- Clamps the outer ring of a motor's front bearing against its shoulder. One per motor, 20,000 a year.
- Datum: the bearing's rear face, z to the rear.
- Bearing: 62 mm outside. The outer ring's face starts at 26.7 mm radius; the inner ring, 40.5 mm across, turns.
- Shaft behind the bearing: 36 mm collar to z = 5.5, then a 39 mm rim. Magnets start at z = 7.
- The bracket's hub ends at z = −0.25. Three M4 screws come through it from the front on a 70 mm circle, at 0°, 120° and 240°. At 180° it has an open notch, 4.4 mm wide and 2.5 mm deep, from about 32 mm radius outward.
- Winding caps come in to 40 mm radius.
- The part is already on the shaft when the rotor goes in. The stator follows only after the screws, so the part's edge can still be seen and turned from the side, but its threads are hidden between hub and rotor.
- Load: 490 N to the rear.

The screws must find their threads blind, so the ring has to hold its own angle and carry the threads itself. S355 plate, 4 mm thick, gives each M4 one diameter of thread for 163 N. At this volume a progressive die makes the whole shape, and only the screw holes are drilled and tapped afterwards.

A half-sheared peg, 4 mm across and 2 mm high at 34.5 mm radius, drops into the hub's notch and lines up the holes. The ring is loose on the shaft, so it is turned by its edge until the peg stands over the notch, before the bearing is home. The collar leaves it 0.5 mm of play to each side, so the edge is also nudged to centre while the first screw starts. The middle is embossed 0.8 mm to the rear out to 25 mm radius. It clears the turning inner ring, while the flat part bears on the outer one.

The bore is 37 mm. Until it is screwed down, the ring rides on the 36 mm collar, and the 39 mm rim keeps it off the magnets. The outside is 79 mm, which leaves 0.5 mm to the winding caps.

CAD program (FreeCAD, mm):

```python
"""Bearing retainer. A flat ring with an embossed middle and a half-sheared peg."""

import FreeCAD as App
import Part
from FreeCAD import Vector
from math import cos, radians, sin

RETAINER_CIRCLE = 70
RETAINER_M = 4
RETAINER_D = 79
RETAINER_T = 4
RETAINER_BORE, RETAINER_DISH_D, RETAINER_DISH_H = 37, 50, 0.8
PEG_D = 4
PEG_H = 2
PEG_R = 34.5
PEG_ANGLE = 180


def polar(r, angle):
    return r * cos(radians(angle)), r * sin(radians(angle))


def ring(diameter, count, first=0):
    """Points evenly spaced on a circle."""
    return [polar(diameter / 2, first + 360 * k / count) for k in range(count)]


def section(corners):
    """A half section (radius, z), to be revolved about z."""
    points = [Vector(r, 0, z) for r, z in corners]
    return Part.Face(Part.makePolygon(points + points[:1]))


RETAINER_HOLES = ring(RETAINER_CIRCLE, 3)
PEG = polar(PEG_R, PEG_ANGLE)

bore, dish, rim = RETAINER_BORE / 2, RETAINER_DISH_D / 2, RETAINER_D / 2
face = [(bore, RETAINER_DISH_H), (dish, RETAINER_DISH_H), (dish + RETAINER_DISH_H, 0), (rim, 0)]
profile = section([*face, *((r, z + RETAINER_T) for r, z in face[::-1])])
retainer = profile.revolve(Vector(0, 0, 0), Vector(0, 0, 1), 360)

peg = Part.makeCylinder(PEG_D / 2, PEG_H, Vector(*PEG, -PEG_H))
retainer = retainer.fuse(peg).removeSplitter()

holes = [Part.makeCylinder(PEG_D / 2, PEG_H + 1, Vector(*PEG, RETAINER_T - PEG_H))]
for x, y in RETAINER_HOLES:
    holes.append(Part.makeCylinder(RETAINER_M / 2, RETAINER_T + 2, Vector(x, y, -1)))
retainer = retainer.cut(holes)

result = retainer
Part.show(result)
```
